- 20,000 a year of the rear half of a one-handed electronic pipette's handle. Datum: centre of its lower face, z up, y to the back.
- Front half: seam at y 0 from z 8 to 106, then leaning back. Six 2.2 mm tapping screws enter from behind, two at x ±9.4, z 42 through 2 mm chassis ears, four through the circuit board. Its crown has notches, open to the seam, for a charging socket 5 mm wide at x 0 and two stand contacts 4.3 mm wide at x ±8; this half shuts them.
- Chassis: upright on the axis from z 8, 17.6 mm across up to z 20.5, then narrowing to a 12.6 mm tube; a saddle at z 12 fits round it. The motor's lead screw rises on the axis to z 101.
- Ejector collar, 21.8 to 22 mm across, slides 6 mm through the lower end.
- Battery pack 31.8 × 10.8 × 45.5 mm, centred at y 20, z 136, leaning back 27°. Its three leads run from its lower end to the circuit board. Users change it without tools through a door that hooks in at about z 107 and snaps at z 160.
- Finger rest: foot 28 × 13 mm, shifting 5 mm on a floor at y 14, mid-travel centre z 89.5; M3 clamp screw at z 85; peg 3 × 1.1 mm, z 96 to 101. It brings 30 N up.
- Grip at most 35 mm wide; wiped with 70% ethanol.

Two things shape this half: a collar that must slide freely at the bottom, and a battery that users reach from behind. It is moulded in PC-ABS with 2 mm walls and pulled to the back.

The lowest 8 mm is a closed ring with a 22.3 mm bore, about 0.25 mm clear of the collar all round. No seam crosses the collar's path; a slide from below forms the bore. Above it, a 1.4 mm lip laps into the front half and locates it.

The pack lies in a tray with 1.3 mm walls and 0.3 mm of play. A square catch holds the door, with a notch beside it for a thumbnail.

The finger rest runs on a flat track 33.6 mm long, sunk where the grip bulges and raised where it is hollow. If its clamp slips, the peg meets the end of its groove: 30 / (3 × 1.1) = 9 MPa. The clamp's insert sits in a blind boss, so ethanol cannot enter along the screw.

Each shell screw bears on a 2.2 mm seat at the bottom of a 4.6 mm well.

The part in CadQuery (millimetres):

```python
"""Rear shell."""

from math import cos, pi, radians, sin, tan
import cadquery as cq

DRAFT, SHUT_OFF = 1, 5  # of moulded walls, and of edges where the mould's halves shut on each other
REST_TRAVEL = 5
ROWS = [(0, 13.2, -13.2, 0, 13.2, 2, 2), (12, 13.3, -14.4, -0.3, 13.3, 2, 2), (24, 13.7, -16.5, -0.5, 14, 2.1, 2),
        (36, 14.4, -18.8, -0.5, 15.2, 2.2, 2), (48, 15, -21, -0.5, 16.5, 2.3, 2), (60, 15.5, -23, -0.5, 17.4, 2.4, 2),
        (72, 15.8, -24.5, -0.5, 17, 2.5, 2), (84, 15.6, -25.9, -0.5, 14, 2.6, 2), (96, 15.1, -26.5, -0.5, 12, 2.7, 2),
        (108, 16.7, -24, 1, 15.3, 2.5, 2.9), (120, 19.1, -17, 6.7, 22, 2.7, 3.3), (132, 20.4, -11, 12.3, 28, 3.4, 2.9),
        (144, 20.7, -5, 17, 34.1, 4, 2.8), (156, 20.3, 1, 21.5, 40.2, 4, 2.8), (168, 19.6, 7, 26, 46.3, 4, 2.8),
        (180, 18.5, 13, 30.5, 52.4, 4, 2.8)]
WALL, RIB = 2, 1.3
LEAN, TOP_SLOPE, TOP_R, TOP_EDGE, FACE_EDGE = 27, 17, 110, 2.6, 1.5
FACE = cq.Plane((0, 13.3, 167), (1, 0, 0), (0, -cos(radians(LEAN)), sin(radians(LEAN))))  # the keypad's plane, from the middle of its top edge
TOP = cq.Plane((0, 13.3, 167), (1, 0, 0), (0, -cos(radians(TOP_SLOPE)), sin(radians(TOP_SLOPE))))  # square to the crown of the head
RING_H, RING_BORE = 8, 22.3
SEAM = [(0, RING_H, 3), (0, 106, 20), (11.5, 128, 120)]  # y, z and radius of each bend
SEAM_GAP, LAP, LAP_TOP = 0.3, 1.4, 156
SADDLE_Z, SHELF_Z = 12, 104
BOARD_DEPTH = 10.2
BOARD_T = 1
BOARD_HOLES = [(s * x, y) for x, y in ((14.4, -28.6), (11.5, -49.5)) for s in (-1, 1)]
JACK_Y = -2.5
JACK = (5, 8, 5)
CONTACT_X = 8
CONTACT_W = 4.3
PORT_PLAY = 0.1
PACK_W, PACK_T, PACK_L, PACK_Y, PACK_DEPTH, PACK_PLAY = 31.8, 10.8, 45.5, -24.4, 20.2, 0.3  # three AAA cells (IEC HR03, 10.5 x 44.5) with tabs and sleeve
BAY_END, LEAD_GAP = PACK_Y - PACK_L / 2 - PACK_PLAY, 13
TRAY_TOP = cq.Plane((0, 22, 152), (1, 0, 0), (0, -sin(radians(SHUT_OFF)), cos(radians(SHUT_OFF))))
DOOR_DEPTH = 22
DOOR_END = -53
LATCH_W = 8
CATCH_DEPTH = 17
CATCH = 0.9
TOP_RISE = tan(radians(LEAN - TOP_SLOPE))
CATCH_Y = CATCH_DEPTH * TOP_RISE - WALL
CLEAR = 2.5
COUNTERBORE = 4.6
SEAT = 2.2
PAD_Y = 14
REST_Z = 90
FOOT_Z = 2
FOOT_W = 13
FOOT_L = 28
PEG_Z = 11
PEG_D = 3
PEG_H = 1.1
CLAMP_Z = -5
INSERT_D = 4
INSERT_L = 6
CLAMP, TRACK_Z = cq.Vector(0, PAD_Y, REST_Z + CLAMP_Z), REST_Z - REST_TRAVEL / 2
CHASSIS_H, COLLAR_D, TUBE_D, EAR_X, EAR_Z, EAR_T = 54, 17.6, 12.6, 9.4, 34, 2
BOARD_POSTS = [FACE.toWorldCoords((x, y - BOARD_T / 2 * tan(radians(LEAN)), -BOARD_DEPTH)) for x, y in BOARD_HOLES]
EAR_POSTS = [cq.Vector(s * EAR_X, -EAR_T / 2, RING_H + EAR_Z) for s in (-1, 1)]
SCREW_SEATS = ([p + cq.Vector(0, BOARD_T / cos(radians(LEAN)) + SEAT, 0) for p in BOARD_POSTS]
               + [p + cq.Vector(0, EAR_T + SEAT, 0) for p in EAR_POSTS])


def facing_front(point):
    return cq.Plane(point, (1, 0, 0), (0, -1, 0))


def facing_back(point):
    return cq.Plane(point, (-1, 0, 0), (0, 1, 0))


def below(body, plane, offset=0):
    """What is left of a body under a plane."""
    return body.cut(cq.Workplane(plane).workplane(offset=offset).rect(400, 400).extrude(400))


def oval(z, half, front, mid, back, full_front, full_back, inset=0):
    """A level section; a fullness of 2 is an ellipse, 4 nearly square."""
    points = []
    for k in range(20):
        s, c = sin(k * pi / 10), cos(k * pi / 10)
        depth, n = (back - mid, full_back) if c > 0 else (mid - front, full_front)
        r = (abs(s) ** n + abs(c) ** n) ** (-1 / n)
        points.append(cq.Vector((half - inset) * r * s, mid + (depth - inset) * r * c, z))
    return cq.Wire.assembleEdges([cq.Edge.makeSpline(points, periodic=True, parameters=list(range(21)))])


def post(plane, d, length, draft=0.5):
    """A boss or core pin that widens away from the plane."""
    return cq.Workplane(obj=cq.Solid.makeCone(d / 2, d / 2 + length * tan(radians(draft)), length, plane.origin, plane.zDir))


def pad(plane, width, height, length, radius=0.4, draft=DRAFT):
    """A rib or pocket that widens away from the plane."""
    outline = cq.Sketch().rect(width, height).vertices().fillet(radius).reset()
    return cq.Workplane(plane).placeSketch(outline).extrude(length, taper=-draft)


def form(inset=0):
    """The handle's outside, or what lies that far under it."""
    crown = cq.Workplane(TOP).workplane(offset=-100).center(0, -TOP_R).circle(TOP_R - inset).extrude(200)
    body = (
        cq.Workplane(obj=cq.Solid.makeLoft([oval(*row, inset) for row in ROWS]))
        .intersect(crown)
        .faces("%CYLINDER").edges().fillet(TOP_EDGE - inset)
    )
    body = below(body, FACE, -inset)
    if inset < FACE_EDGE:
        body = body.faces(cq.selectors.ParallelDirSelector(FACE.zDir)).edges().fillet(FACE_EDGE - inset)
    return body


def behind_seam(grow=0):
    """The rear shell's side of the seam, with the bottom ring."""
    points = [(80, -30), (80, 193), (36, 193), *[(y, z) for y, z, _ in SEAM[::-1]], (-60, RING_H), (-60, -30)]
    profile = cq.Face.makeFromWires(cq.Wire.makePolygon([cq.Vector(-50, y, z) for y, z in points], close=True))
    for y, z, radius in SEAM:
        corner = min(profile.Vertices(), key=lambda v: (v.Center() - cq.Vector(-50, y, z)).Length)
        profile = profile.fillet2D(radius, [corner])
    side = cq.Workplane("YZ").add(profile.outerWire()).toPending()
    if grow:
        side = side.offset2D(grow)
    return side.extrude(100)


def lap(inset):
    """The lip of the rear shell, or its rebate in the front one."""
    return below(behind_seam(LAP), cq.Plane.XY(), LAP_TOP).union(behind_seam(SEAM_GAP)).intersect(form(inset))


def door_side():
    """The battery door's side of its seam."""
    plane = cq.Plane(FACE.toWorldCoords((-30, DOOR_END, -DOOR_DEPTH)), FACE.yDir, FACE.xDir)
    return cq.Workplane(plane).polyline([(-1.2, 0), (3.6, -20), (80, -20), (80, 0)]).close().extrude(60)


def bay(grow=0):
    """The battery's trough, open to the back."""
    radius = PACK_T / 2 + PACK_PLAY + grow
    half = (PACK_W - PACK_T + 2 * radius + 1) / 2
    floor = half - 20 / tan(radians(88))
    profile = (
        cq.Sketch()
        .polygon([(-floor, -radius), (floor, -radius), (half, 20 - radius), (-half, 20 - radius), (-floor, -radius)])
        .vertices("<Y").fillet(radius).reset()
    )
    plane = cq.Plane(FACE.toWorldCoords((0, BAY_END - grow, -PACK_DEPTH - PACK_PLAY)), FACE.xDir, FACE.yDir)
    return cq.Workplane(plane).placeSketch(profile).extrude(PACK_L - 2)


def port_tongues():
    """Where the rear shell's crown reaches into the notches and shuts them"""
    depth = -BOARD_DEPTH - PORT_PLAY
    return (
        cq.Workplane("XY")
        .pushPoints([FACE.toWorldCoords((0, JACK_Y + JACK[1] / 2, depth))])
        .box(JACK[0], 4, 8, centered=(True, False, True))
        .pushPoints([FACE.toWorldCoords((s * CONTACT_X, 0.9, depth)) for s in (-1, 1)])
        .box(CONTACT_W, 4, 8, centered=(True, False, True))
    )


# battery tray, screw towers, saddle, and a shelf that keeps the pack's leads off the lead screw
tray_floor = cq.Plane(FACE.toWorldCoords((0, BAY_END - 2.5, -DOOR_DEPTH)), FACE.xDir, FACE.zDir)
inside = bay(RIB).union(cq.Workplane(tray_floor).box(50, PACK_L, 2 * RIB, centered=(True, False, True)))
inside = below(inside, TRAY_TOP)
for p in BOARD_POSTS:
    inside = inside.union(post(facing_back(p - cq.Vector(0, 2, 0)), COUNTERBORE + 2.2, 22))
inside = below(inside, FACE, -BOARD_DEPTH - BOARD_T)
for p in EAR_POSTS:
    inside = inside.union(post(facing_back(p + cq.Vector(0, EAR_T, 0)), COUNTERBORE + 2.6, 18))
inside = (
    inside
    .union(pad(facing_back((0, 0.5, SADDLE_Z)), 30, RIB, 14))
    .union(pad(facing_back((0, 0.5, SHELF_Z)), 36, RIB, 14, draft=0.5))
    # wall behind the finger rest's track
    .union(pad(facing_back((0, PAD_Y - WALL, TRACK_Z + FOOT_Z - WALL / 2)), FOOT_W + 2 * WALL, FOOT_L + REST_TRAVEL + WALL, 4, 8))
    .cut(cq.Workplane("XY").circle(COLLAR_D / 2 + 0.05).extrude(2 * SADDLE_Z))
    .cut(cq.Workplane("XY").circle(TUBE_D / 2 + 0.2).extrude(CHASSIS_H))
    .intersect(form(FACE_EDGE))
)

# the door's catch, and a notch for a thumbnail
catch = (
    cq.Workplane(cq.Plane(FACE.toWorldCoords((-LATCH_W / 2 - 0.3, CATCH_Y, -CATCH_DEPTH)), FACE.yDir, FACE.xDir))
    .polyline([(-1, 0), (CATCH + 0.1, 0), (-1, 4.2)]).close()
    .polyline([(0, -2.5), (0, -6), (4, -6), (4, -2.5)]).close()
    .extrude(LATCH_W + 0.6)
)
lead_gap = FACE.toWorldCoords((0, BAY_END - 2, PACK_T / 2 - PACK_DEPTH)) - cq.Vector(0, 6, 2)

shell = (
    form().intersect(behind_seam().union(port_tongues()))
    .union(lap(WALL / 2 + 0.05))
    .cut(form(WALL).cut(cq.Workplane("XY").box(100, 100, 2 * (RING_H + LAP))))
    .cut(post(cq.Plane((0, 0, RING_H + LAP), (1, 0, 0), (0, 0, -1)), RING_BORE, RING_H + LAP))
    .union(inside)
    .cut(bay())
    .cut(door_side())
    .cut(catch)
    .cut(pad(facing_back(lead_gap), LEAD_GAP, 9, 16))
)
for p in SCREW_SEATS:
    shell = shell.cut(post(facing_back(p), COUNTERBORE, 20)).cut(post(facing_front(p), CLEAR, 4))

# track for the finger rest, cored from inside, with a blind boss for its insert and a groove for its peg
shell = (
    shell
    .union(pad(facing_front((0, PAD_Y, TRACK_Z + FOOT_Z)), FOOT_W, FOOT_L + REST_TRAVEL, 3.6, 6).cut(form(WALL - 0.2)))
    .union(post(facing_back(CLAMP - cq.Vector(0, INSERT_L + 2.2, 0)), 2 * INSERT_D, INSERT_L + 1.5))
    .cut(pad(facing_back((0, PAD_Y, TRACK_Z + FOOT_Z)), FOOT_W + 0.6, FOOT_L + REST_TRAVEL + 0.6, 4, 6.3))
)
for s in (-1, 1):
    shell = shell.cut(pad(facing_front((s * 3.9, PAD_Y - WALL, TRACK_Z + 8)), 2.4, 13, 4))
shell = (
    shell
    .cut(post(facing_front(CLAMP), INSERT_D + 0.02, INSERT_L + 1, -0.55))
    .cut(
        cq.Workplane(facing_front((0, PAD_Y, TRACK_Z + PEG_Z)))
        .slot2D(REST_TRAVEL - 0.1 + PEG_D + 0.2, PEG_D + 0.2, 90)
        .extrude(PEG_H + 0.2)
    )
)

result = shell
```
